This plate is the structural base of a humanoid robot's foot and stands on four load cells, which alone connect it to the sole below. Measured from the ankle, minus being forward, two bearing blocks sit on top with M6 threads on the centreline at -56, -38, 38 and 62 mm and 4 mm dowels at ±7 mm, -47 and 50; the cells, 22 mm across and 7 mm high above their 1 mm button with an M8 stud upward, stand at ±28, -104 and ±21, 96. At push-off the whole robot with its load, 1.43 kN, rests on the front pair, while two rods pull the rear block up 75 mm behind the ankle and the ankle's cross presses down on a bearing in each block, at -35 and 35 mm; the plate also takes a toe cap with two M4 screws at ±30, -78 and a small amplifier with two M3 screws 43 mm apart, on the centreline at ±21.5 mm, and 100 a year are needed.

Push-off bends the plate upward between the front cells and the instep block. At the block's first screw, 48 mm behind the cells, the moment is 1,430 x 48 = 69 N m. There a 12 mm plate of 6061-T6, with its pockets and the sunk screw hole, has a section modulus of about 880 mm³, which gives 78 MPa.

The moment is greater between the blocks, where the plate stands alone. To hold the toe load the rods lift the rear block with 1,430 x 104 / 75 = 1,983 N, and the cross, which pitches freely, presses on each bearing with half the sum, 1,707 N. At the front amplifier screw, 82.5 mm behind the cells and 13.5 mm behind the front bearing, that leaves 1,430 x 82.5 - 1,707 x 13.5 = 95 N m. The section modulus there is about 1,010 mm³, which gives 94 MPa against a yield strength of at least 240 MPa and leaves room for hard steps.

It is milled mostly from below. Pockets 8 mm deep leave a closed 4 mm skin on top and ribs along the middle and the rim. Each cell sits in a 23 mm recess 7 mm deep, so only its 1 mm button stands out and keeps the plate off the sole.

The block screws enter from below, with heads sunk 6.5 mm. The underside is in tension at each push-off, so the amplifier's threads are blind from the top. The outline, 262 x 112 mm, is waisted beside the ankle.

The model, in build123d:

```python
"""Foot plate."""

import math
from functools import cache
from typing import NamedTuple
from build123d import *

def sin(degrees):
    return math.sin(math.radians(degrees))


def cos(degrees):
    return math.cos(math.radians(degrees))


def both(points):
    """The points and their mirror images across the first coordinate."""
    return [(s * p[0], *p[1:]) for p in points for s in (1, -1)]


LEAD_IN = 0.5                   # chamfer on pilots, seats and shaft ends
SLIP = 0.04                     # play of a pilot or a bonded seat, off the shaft
DOWEL, SMALL_DOWEL = 6, 4
PITCH = {2: 0.4, 2.5: 0.45, 3: 0.5, 4: 0.7, 5: 0.8, 6: 1, 8: 1.25, 10: 1.5}
CLEAR = {2: 2.4, 2.5: 2.9, 3: 3.4, 4: 4.5, 5: 5.5, 6: 6.6, 8: 9, 10: 11}
SINK = {2: 4.4, 2.5: 5.2, 3: 6.2, 4: 7.6, 5: 9.2, 6: 10.8, 8: 14, 10: 18.5}      # counterbores


class Unit(NamedTuple):
    """A bought box on a base with two screws, its length along x."""
    length: float
    wide: float
    high: float
    screw: float

    @property
    def screws(self):
        return both([(self.length / 2 - self.screw - 0.5, 0)])


AMPLIFIER = Unit(50, 24, 9, 3)
FOOT_PLATE = 12
CELL_D = 22
CELL_HIGH = 8
CELL_PROUD = 1
CELL_STUD = 8
CELL_POINTS = both([(28, -104), (21, 96)])
TOE_Y, TOE_R, HEEL_Y, HEEL_R = -80, 56, 88, 38
BLOCK_SCREWS = [(0, -56), (0, -38), (0, 38), (0, 62)]
BLOCK_DOWELS = both([(7, -47), (7, 50)])
TOE_SCREWS = both([(30, -78)])


def section_of(corners):
    """Half section of a round piece from (diameter, z) or (diameter, z, chamfer) corners."""
    points = []
    for before, here, after in zip(corners[-1:] + corners[:-1], corners, corners[1:] + corners[:1]):
        p = Vector(here[0] / 2, here[1])
        points += [p + (Vector(q[0] / 2, q[1]) - p).normalized() * here[2] for q in (before, after)] if len(here) > 2 else [p]
    return Plane.XZ * Face(Wire.make_polygon(points))


def outline_of(*discs):
    """The taut outline round (x, y, radius) discs that are listed anticlockwise; a negative radius makes a hollow."""
    touches = []
    for (x0, y0, r0), (x1, y1, r1) in zip(discs, discs[1:] + discs[:1]):
        out = math.degrees(math.atan2(y1 - y0, x1 - x0) - math.acos((r0 - r1) / math.hypot(x1 - x0, y1 - y0)))
        touches.append((Vector(x0 + r0 * cos(out), y0 + r0 * sin(out)), Vector(x1 + r1 * cos(out), y1 + r1 * sin(out))))
    edges = []
    for (a, b), (c, _) in zip(touches, touches[1:] + touches[:1]):
        edges.append(Edge.make_line(a, b))
        if (c - b).length > 1e-4:
            edges.append(Edge.make_tangent_arc(b, b - a, c))
    return Face(Wire(edges))


def rounded_of(corners, radius):
    """A polygon with its corners rounded; a third number gives a corner a radius of its own."""
    ends = []
    for before, here, after in zip(corners[-1:] + corners[:-1], corners, corners[1:] + corners[:1]):
        p = Vector(*here[:2])
        u, v = ((Vector(*q[:2]) - p).normalized() for q in (before, after))
        back = (here[2] if len(here) > 2 else radius) / math.tan(math.radians(u.get_angle(v)) / 2)
        ends.append((p + u * back, p + v * back, -u))
    edges = []
    for (a, b, way), (c, _, _) in zip(ends, ends[1:] + ends[:1]):
        if (b - a).length > 1e-6:
            edges.append(Edge.make_tangent_arc(a, way, b))
        if (c - b).length > 1e-6:
            edges.append(Edge.make_line(b, c))
    return Face(Wire(edges))


def slab(face, plane, start, end):
    """The outline on a plane, extruded from one height over it to another."""
    return Solid.extrude(plane.offset(start) * face, plane.z_dir * (end - start))


def spun(corners):
    return Solid.revolve(section_of(corners), 360, Axis.Z)


def at_points(plane, points, tool):
    return [tool.moved(plane.location * Pos(*p)) for p in points]


def bores(plane, points, d, depth, lead=0):
    """Holes that enter at the plane and run against its normal, with a lead-in at the mouth."""
    mouth = [(d + 2 * lead, 0), (d, -lead)] if lead else [(d, 0)]
    return at_points(plane, points, spun([(0, 0), *mouth, (d, -depth), (0, -depth)]))


def clearances(plane, points, screw, depth, sunk=0):
    """Clearance holes, counterbored so deep."""
    mouth = [(SINK[screw], 0), (SINK[screw], -sunk), (CLEAR[screw], -sunk)] if sunk else [(CLEAR[screw], 0)]
    return at_points(plane, points, spun([(0, 0), *mouth, (CLEAR[screw], -depth), (0, -depth)]))


def thread_depth(screw):
    return 2 * screw + 2


def taps(plane, points, screw, depth=None):
    """Blind tapped holes, drilled three pitches deeper than the thread."""
    depth, core = depth or thread_depth(screw), round((screw - PITCH[screw]) * 20) / 20
    floor = depth + 3 * PITCH[screw]
    return at_points(plane, points, spun([(0, 0), (screw, 0), (screw, -depth), (core, -depth), (core, -floor), (0, -floor - core / 2 / math.tan(math.radians(59)))]))


def facing(way, at, x_dir=None):
    """The plane that looks along a signed axis ("+X") and cuts that axis at a coordinate; on it, points are (y, z), (x, z) or (x, y), the first one reversed on -X, +Y and -Z."""
    normal = Vector(*[(way[1] == a) * (1 if way[0] == "+" else -1) for a in "XYZ"])
    across = x_dir or {"+X": (0, 1, 0), "-X": (0, -1, 0), "+Y": (-1, 0, 0), "-Y": (1, 0, 0), "+Z": (1, 0, 0), "-Z": (-1, 0, 0)}[way]
    return Plane(Vector(*[(way[1] == a) * at for a in "XYZ"]), x_dir=across, z_dir=normal)


PLAN = Plane.XY


def oblong(x0, y0, x1, y1, radius=0):
    return rounded_of([(x0, y0), (x1, y0), (x1, y1), (x0, y1)], radius)


def cut(tools):
    add(tools, mode=Mode.SUBTRACT)


def dowel_ways(plane, points, deep, d=DOWEL, play=SLIP / 2):
    """Reamed to slide over the dowels."""
    return bores(plane, points, d + play, deep, LEAD_IN)


def foot_outline(inset=0):
    return outline_of((0, TOE_Y, TOE_R - inset), (18, -52, 36 - inset), (133, 22, -100 - inset), (0, HEEL_Y, HEEL_R - inset), (-133, 22, -100 - inset), (-18, -52, 36 - inset))


FOOT_POCKET, TOE_POCKET = [(14, -68), (50, -68), (46, -38), (28, 8), (28, 78), (14, 78)], (-13, -126, 13, -70)


@cache
def make_foot_plate():
    """Its underside is z = 0; x and y count from the ankle."""
    under, top = facing("-Z", 0), facing("+Z", FOOT_PLATE)
    pockets = [rounded_of([(s * x, y) for x, y in FOOT_POCKET][::s], 6) for s in (1, -1)] + [oblong(*TOE_POCKET, 6)]
    with BuildPart() as part:
        add(slab(foot_outline(), PLAN, 0, FOOT_PLATE))
        cut([slab(pocket, PLAN, 0, FOOT_PLATE - 4) for pocket in pockets])
        cut(clearances(under, BLOCK_SCREWS, 6, FOOT_PLATE, 6.5) + dowel_ways(under, BLOCK_DOWELS, FOOT_PLATE, SMALL_DOWEL))
        cut(bores(under, CELL_POINTS, CELL_D + 1, CELL_HIGH - CELL_PROUD) + clearances(under, CELL_POINTS, CELL_STUD, FOOT_PLATE))
        cut(bores(top, TOE_SCREWS, 4, FOOT_PLATE) + taps(top, [(0, y) for y, _ in AMPLIFIER.screws], AMPLIFIER.screw, 2 * AMPLIFIER.screw))
    return part.part


result = make_foot_plate()
```
